This part joins a robot joint's output bearing to the next link. Two joints per machine use it: 80 a year. Datum: the bearing ring's face; distances run toward the link.

Bearing side
- Steel ring, 96 mm across, bore 26 mm.
- Eight M8 threads, 11 mm deep, on a 76 mm circle, for screws of class 12.9, and a 6 mm diamond pin on that circle, midway between two screws.

Link side
- Socket of 126 mm bore and 14 mm depth, mouth at the datum, hollow behind.
- Sixteen M6 screws come in radially, 8 mm from the mouth, and reach 10.9 mm inside the bore. A 6 mm dowel at the same height, midway between two of them, reaches 7 mm.

Loads
- Torque of 715 N m when the brake stops the arm; tilt of 360 N m.

Cables come through a 16 mm hollow shaft. The joint is taken apart for repair.

Friction under the eight M8 screws carries the torque, so the pin only clocks the part. Holding 715 N m on a 38 mm radius at a friction of 0.12 needs 715 / (8 x 0.12 x 0.038) = 19.6 kN a screw. Under a 13 mm head round a 9 mm hole that is 284 N/mm². It would mark 6061-T6, which yields at 276; 7075-T6 yields at about 500.

The disc is 14 mm thick and fills the socket. Heads sit in 7 mm deep counterbores, leave 7 mm to clamp and stand 1 mm into the hollow link. The radial threads' drilled holes end 2.6 mm outside those counterbores, so they don't break through.

A 25.96 mm pilot, 3 mm long, centres the flange in the ring, and the rim is 125.94 mm for the socket. The bore's link-side edge has a 2 mm chamfer where cables bend over it. The part is turned from bar; a jig guides the radial holes so that they meet the link's.

The part in FreeCAD (millimetres):

```python
"""Large output flange. The bearing ring's face, the brief's datum, lies at z = 1, and the link is toward +z."""

import FreeCAD as App
import Part
from FreeCAD import Vector

SLIP = 0.04  # off the diameter of a turned pilot
SPIGOT_SLIP = 0.06  # off the diameter of a spigot in a machined bore
PIN_SLIP = 0.02  # on the diameter of the reamed hole that a dowel slides into
LEAD = 0.6  # lead-in chamfer
REAM_STOCK, REAM_LEAD = 0.2, 0.5  # the drill before a reamer is so much thinner, and runs on so far
PITCH = {3: 0.5, 4: 0.7, 5: 0.8, 6: 1, 8: 1.25, 10: 1.5, 12: 1.75}
TAP_DRILL = {3: 2.5, 4: 3.3, 5: 4.2, 6: 5, 8: 6.8, 10: 8.5, 12: 10.2}
CLEAR = {3: 3.4, 4: 4.5, 5: 5.5, 6: 6.6, 8: 9, 10: 11, 12: 13.5}
COUNTERBORE = {3: 6.2, 4: 7.6, 5: 9.2, 6: 10.6, 8: 14}
GAP = 1  # between a gear case and the next link
SOCKET = 14  # depth of every link's socket
BAND_T = 1.5  # thickness of the rubber band round the link's mouth, which covers the radial screws
RIM_AT = 8  # radial screws from a socket's mouth
RIM_SINK = 0.4  # their heads lie under the band
SOCKET_PIN, PIN_SINK = (6, 16), 0.5  # one radial dowel clocks each socket


class LARGE:
    """One size of joint. Its z = 0 is the gear case's outer face; the output looks to +z and the housing's branch to +x."""
    d, n = 148, 8
    spigot, rim_n, rim_screw = 126, 16, (6, 20)
    flange_pcd, flange_screw, flange_pin, pin_pcd = 76, (8, 16), (6, 16, 8), 76
    pilot, bore = 26, 16


def half_section(*corners):
    """The section of a turned piece, from corners (radius, z) or (radius, z, chamfer)."""
    points = []
    for before, here, after in zip(corners[-1:] + corners[:-1], corners, corners[1:] + corners[:1]):
        at = Vector(here[0], 0, here[1])
        if len(here) > 2:
            for other in (before, after):
                points.append(at + (Vector(other[0], 0, other[1]) - at).normalize() * here[2])
        else:
            points.append(at)
    return Part.Face(Part.makePolygon(points + points[:1]))


def turn(angle):
    return App.Placement(Vector(0, 0, 0), App.Rotation(Vector(0, 0, 1), angle))


def bolt_circle(pcd, n, z=0):
    return [turn(360 * k / n) * App.Placement(Vector(pcd / 2, 0, z), App.Rotation()) for k in range(n)]


def sideways(r, z, angle=0):
    return turn(angle) * App.Placement(Vector(r, 0, z), App.Rotation(Vector(0, 1, 0), 90))


def radial(j, r, z):
    """The places of a socket's radial screws, each looking outward."""
    return [sideways(r, z, 360 * (k + 0.5) / j.rim_n) for k in range(j.rim_n)]


def drill(part, places, d, depth):
    tool = Part.makeCylinder(d / 2, depth, Vector(0, 0, -depth))
    return part.cut([tool.transformed(place.toMatrix()) for place in places])


def tap(part, places, m, depth):
    """Blind threads, with the tap drill's run-on."""
    part = drill(part, places, m, depth)
    return drill(part, places, TAP_DRILL[m], depth + 3 * PITCH[m])


def ream(part, places, d, depth):
    """Blind dowel holes, with the drill's run-on."""
    part = drill(part, places, d, depth)
    return drill(part, places, round(d - REAM_STOCK, 1), depth + REAM_LEAD)


def counterbore(part, places, m, head_depth, depth):
    part = drill(part, places, COUNTERBORE[m], head_depth)
    return drill(part, places, CLEAR[m], depth)


def flange_pin(j, z):
    """The pilot centres the flange, one diamond pin between its screws clocks it, and the screws' friction carries the torque. The pin gives way toward the pilot."""
    return turn(180 / j.n) * App.Placement(Vector(j.pin_pcd / 2, 0, z), App.Rotation())


def flange_grip(j):
    return j.flange_screw[1] - 9


def rim_bite(j):
    return j.rim_screw[1] + RIM_SINK + BAND_T - (j.d - j.spigot) / 2


def pin_bite(j):
    return SOCKET_PIN[1] + PIN_SINK + BAND_T - (j.d - j.spigot) / 2


j = LARGE

r, pilot, top = (j.spigot - SPIGOT_SLIP) / 2, (j.pilot - SLIP) / 2, GAP + SOCKET
section = half_section((j.bore / 2, top, 2), (r, top, 1), (r, GAP, LEAD), (pilot, GAP), (pilot, GAP - 3, 0.4), (j.bore / 2, GAP - 3, 0.4))
flange = section.revolve(Vector(0, 0, 0), Vector(0, 0, 1), 360)
flange = counterbore(flange, bolt_circle(j.flange_pcd, j.n, top), j.flange_screw[0], SOCKET - flange_grip(j), SOCKET)
flange = tap(flange, radial(j, j.spigot / 2, GAP + RIM_AT), j.rim_screw[0], rim_bite(j) + 1.5)
flange = drill(flange, [flange_pin(j, top)], j.flange_pin[0] + PIN_SLIP, SOCKET)
flange = ream(flange, [sideways(j.spigot / 2, GAP + RIM_AT)], SOCKET_PIN[0], pin_bite(j) + 1.5)

result = flange
Part.show(result)
```
